The control console of a medical exoskeleton sits on an arm of aluminium box tube, 36 by 16 mm inside with 1 mm corner radii. A rubber-sheathed lead, 5 mm in diameter, enters at the tube's open rear end and runs along its axis.

Design what closes that end and holds the lead there. The arm hinges through 20°, so the lead outside flexes and must neither chafe on the tube's edge nor be dragged along inside. It comes with its plugs fitted and can't be threaded through a small hole. Two 8 mm hinge pins enter the tube from its sides, on an axis 37 mm from the end. One per machine, 20 a year, dry indoor use.

One plug can close the tube and grip the lead, provided that it opens sideways. I make a block 35.7 by 15.7 mm, 0.15 mm clear of the tube on each side for glue, with 1 mm corners to match. At 10 mm long it stays well short of the hinge pins.

A 4.8 mm hole on the tube's axis squeezes the 5 mm lead, so flexing outside doesn't pull it along, and holds it away from the metal edge. A 4 mm slit runs from the hole to one wide side. The soft sheath is pressed in through it, so the plugs can stay on. Once the block is in the tube, the wall shuts the slit's mouth. End-on the slit alone leaves a gap 4 mm wide and 5.5 mm high beside the lead. So once the block is glued in, I fill the slit flush with silicone, some 0.2 ml, and let it set before the arm is moved. I choose a neutral-cure kind, as the acetic one attacks aluminium.

Twenty a year suit sintered PA12: there is no tool to pay for, and hole and slit come with the shape.

The model, in CadQuery:

```python
"""Arm bush. Closes the arm's tail, and grips the console lead, which is laid in through its slit"""

import cadquery as cq

ARM_LEAD = 5
ARM_TUBE = (40, 20, 2)

w, h, wall = ARM_TUBE
bush = (
    cq.Workplane("XY")
    .box(w - 2 * wall - 0.3, h - 2 * wall - 0.3, 10, centered=(True, True, False))
    .edges("|Z")
    .fillet(1)
    .faces(">Z")
    .workplane(origin=(0, 0, 10))
    .hole(ARM_LEAD - 0.2)
)
slit = cq.Workplane("XY").box(4, h, 10, centered=(True, False, False))
bush = bush.cut(slit)  # slit, filled with neutral-cure silicone once the bush is glued in

result = bush
```
